Connect a cylinder's rod eye to a sliding jaw beam.

Datum: centre of a milled steel seat on the beam, with the rod running along y.
- Rod eye: 16 mm bore with its axis along x, 34 above the seat; spherical ball 21 wide, eye 38 in diameter. Allow 1 mm of side play each way for lining up.
- Seat: four M6 threads at x = ±27, y = ±17, 7 mm deep.
- A guide carriage stands 35 from the datum on one side in x. The beam's front face is 30 away in y.
- Force: up to 1,178 N along the rod, either way, at every cycle.

A loose pin joins the eye, so the bore has to be a close fit. Brick dust. 24 a year.

The loads are small for the size that the eye dictates. On a 16 mm pin, two cheeks 9 mm thick see 1,178 / (2 × 9 × 16) = 4 MPa, so aluminium 6061 does, and mills quickly from a block at 24 a year.

The slot is 23 mm wide: the 21 mm ball plus 1 mm each way. Its floor lies 10 above the seat, 5 clear of the eye, and has 4 mm corner radii. The cheeks taper from the full base length to a 15 mm radius round the pin, which carries the 40 N m of tipping straight down to the screws.

The base is 68 × 54, inside the carriage and the beam's face. Its M6 heads sink 6 mm into 11 mm counterbores just outside the cheeks, leaving 4 mm under each head. The pin bore is reamed to H7 and chamfered to lead the pin in.

The model, in build123d:

```python
"""Clevis."""

import math
from build123d import *

CLEAR = {3: 3.4, 4: 4.5, 5: 5.5, 6: 6.6, 8: 9, 10: 11}  # clearance holes, ISO 273 medium
LEAD = 0.5  # lead-in chamfer
NEAR_TOP = 249
CARRIAGE_PAD_T = 3
CARRIAGE_Z = NEAR_TOP + CARRIAGE_PAD_T
FAR_SEAT_DEEP = 0.5
FAR_TOP = CARRIAGE_Z + FAR_SEAT_DEEP
CYLINDER_E = 65
SET_PLAY = 1  # each way: a cylinder is lined up with its clevis before its screws are tightened
CYLINDER_Z = FAR_TOP + SET_PLAY + CYLINDER_E / 2
EYE_BORE = 16
BALL_W = 21
CLEVIS_W, CLEVIS_L, CLEVIS_BASE, CLEVIS_CORNER, CLEVIS_BLEND = 68, 54, 10, 4, 4
CLEVIS_GAP, CLEVIS_FORK, CLEVIS_R = BALL_W + 2 * SET_PLAY, 41, 15
CLEVIS_SCREW, CLEVIS_SCREW_X, CLEVIS_SCREW_Y, CLEVIS_BORE, CLEVIS_BORE_DEEP = 6, 54, 34, 11, 6
CLEVIS_H = CYLINDER_Z - CARRIAGE_Z
SIDES = (-1, 1)


def grid(across, along, x=0, y=0):
    """The four corners of a hole pattern."""
    return [(x + i * across / 2, y + j * along / 2) for i in SIDES for j in SIDES]


CLEVIS_HOLES = grid(CLEVIS_SCREW_X, CLEVIS_SCREW_Y)


def clevis_shoulder():
    """Where a lug's flank, rising from the end of the base, meets its round top."""
    run, rise = CLEVIS_L / 2, CLEVIS_BASE - CLEVIS_H
    angle = math.atan2(rise, run) + math.acos(CLEVIS_R / math.hypot(run, rise))
    return CLEVIS_R * math.cos(angle), CLEVIS_H + CLEVIS_R * math.sin(angle)


y, z = clevis_shoulder()
with BuildPart() as clevis:
    with BuildSketch():
        RectangleRounded(CLEVIS_W, CLEVIS_L, CLEVIS_CORNER)
    extrude(amount=CLEVIS_BASE)
    with BuildSketch(Plane.YZ):
        with BuildLine():
            Polyline((-y, z), (-CLEVIS_L / 2, CLEVIS_BASE), (CLEVIS_L / 2, CLEVIS_BASE), (y, z))
            ThreePointArc((y, z), (0, CLEVIS_H + CLEVIS_R), (-y, z))
        make_face()
    extrude(amount=CLEVIS_FORK / 2, both=True)
    with BuildSketch(Plane.XZ), Locations((0, CLEVIS_BASE)):
        RectangleRounded(CLEVIS_GAP, CLEVIS_H + CLEVIS_R, CLEVIS_BLEND, align=(Align.CENTER, Align.MIN))
    extrude(amount=CLEVIS_L / 2, both=True, mode=Mode.SUBTRACT)
    with Locations(*[(x, y, CLEVIS_BASE) for x, y in CLEVIS_HOLES]):
        CounterBoreHole(CLEAR[CLEVIS_SCREW] / 2, CLEVIS_BORE / 2, CLEVIS_BORE_DEEP)
    with Locations(Location((CLEVIS_FORK / 2, 0, CLEVIS_H), (0, 90, 0))):
        CounterSinkHole(EYE_BORE / 2, EYE_BORE / 2 + LEAD, counter_sink_angle=90)  # H7

result = clevis.part
```
